Turning a knob at the eye end of a pair of binoculars must move a nut at the other end by 4 mm in at most one and a half turns. This part links them.

Zero is the lower end of the hollow hinge pin it runs in, 4 mm in bore and 32 mm long, with a 5 mm hexagon socket in that end. The knob is pressed on at +37.2 to +43 and held by an M2 screw from above. A spring pushes the knob up with 18 N, so the part needs a face against the pin's lower end.

The nut is 8.6 mm long and at most 11.5 mm across, and works between -1.5 and -14.1. Both ends of its travel must be stops that turn with this part. The nut goes on from below, and a 9 mm washer with an M3 screw follows it. The screw has a locking patch, as the nut drags the washer in its loosening direction when forced there. Someone will force the knob against the stops with 0.3 N m.

We build 100,000 binoculars a year, for outdoor use.

Four millimetres in 1.5 turns needs a lead of at least 2.7 mm. I cut a two-start square thread of 3 mm lead, 6 mm across and 4.8 at the root, which takes 1.33 turns. Two starts keep the grooves shallow at that lead.

Free-cutting brass bar on an automatic lathe gives thread, shaft and faces in line. The shaft is 3.95 mm in the pin's 4 mm bore. An 8 mm collar, 1.5 mm thick, does two jobs: its upper face takes the spring's pull against the pin, and its lower face stops the nut. A 3 mm relief lets the thread run out before it. The washer on the lower end is the other stop.

The knob's seat is 3.7 mm across and knurled. Forced with 0.3 N m, its solid foot sees 16 × 300/(π × 3.7³) = 30 MPa in shear, which brass carries easily.

CAD program (build123d, mm):

```python
"""Spindle. The brief's zero, the hinge pin's lower end, is at z = 19.5 here; up is the same."""

from math import radians, tan
from build123d import *

DRAFT = 0.6
KNUCKLE_Z = 21
PIN_FLANGE_T = 1.5
PIN_FOOT_Z = KNUCKLE_Z - PIN_FLANGE_T
SPINDLE_D, SPINDLE_FIT, SPINDLE_Z, SPINDLE_TOP_Z, KNURL_D, KNURL_Z = 4, 0.05, 5.4, 62.5, 3.7, 56
KNOB_TAP, STOP_TAP = (2, 1.6, 4.6, 6), (3, 2.5, 6.2, 7.5)  # thread and drill, and their depths
LEAD_D, LEAD_ROOT, LEAD, STARTS, LEAD_RELIEF, SHOULDER_D, SHOULDER_Z = 6, 4.8, 3, 2, (4.7, 3), 8, 18  # square thread, 1.3 turns from stop to stop
LEAD_GROOVE = 0.8
THREAD_Z = 4


def lean(height, angle=DRAFT):
    return height * tan(radians(angle))


def cone(at, d, z0, z1, angle=DRAFT):
    """A drafted round, d across at z0, that narrows toward z1."""
    plane = Plane((*tuple(at)[:2], z0), z_dir=(0, 0, z1 - z0))
    return Solid.make_cone(d / 2, d / 2 - lean(abs(z1 - z0), angle), abs(z1 - z0), plane) if angle else Solid.make_cylinder(d / 2, abs(z1 - z0), plane)


def turned(*profile):
    """A round body from its (radius, z) outline."""
    with BuildPart() as body:
        with BuildSketch(Plane.XZ):
            Polygon(*profile, align=None)
        revolve(axis=Axis.Z)
    return body.part


def lead_grooves(r0, r1, width, z0, turns):
    """The grooves of the focus thread, turn by turn; the first is centred on z0 at +x."""
    with BuildPart() as groove:
        with BuildSketch(Plane.XZ):
            with Locations((r0, z0)):
                Rectangle(r1 - r0, width, align=(Align.MIN, Align.CENTER))
        sweep(path=Edge.make_helix(LEAD, LEAD, r0, (0, 0, z0)), is_frenet=True)
    return [Pos(0, 0, k * LEAD) * Rot(0, 0, 360 * start / STARTS) * groove.part for k in range(turns) for start in range(STARTS)]


r, lead, relief = (SPINDLE_D - SPINDLE_FIT) / 2, LEAD_D / 2, LEAD_RELIEF[0] / 2
grooves = lead_grooves(LEAD_ROOT / 2, lead + 0.2, LEAD_GROOVE, THREAD_Z, 4)
with BuildPart() as spindle:
    add(turned((0, SPINDLE_Z), (lead - 0.3, SPINDLE_Z), (lead, SPINDLE_Z + 0.3), (lead, SHOULDER_Z - LEAD_RELIEF[1]), (relief, SHOULDER_Z - LEAD_RELIEF[1]), (relief, SHOULDER_Z),
               (SHOULDER_D / 2, SHOULDER_Z), (SHOULDER_D / 2, PIN_FOOT_Z), (r, PIN_FOOT_Z), (r, KNURL_Z - 0.3), (KNURL_D / 2, KNURL_Z), (KNURL_D / 2, SPINDLE_TOP_Z - 0.2), (KNURL_D / 2 - 0.2, SPINDLE_TOP_Z), (0, SPINDLE_TOP_Z)))
    for groove in grooves:
        add(groove, mode=Mode.SUBTRACT)
    for z, way, (tap, drill, tapped, drilled) in ((SPINDLE_Z, 1, STOP_TAP), (SPINDLE_TOP_Z, -1, KNOB_TAP)):
        add([cone((0, 0), tap, z, z + way * tapped, 0), cone((0, 0), drill, z, z + way * drilled, 0)], mode=Mode.SUBTRACT)

result = spindle.part
```
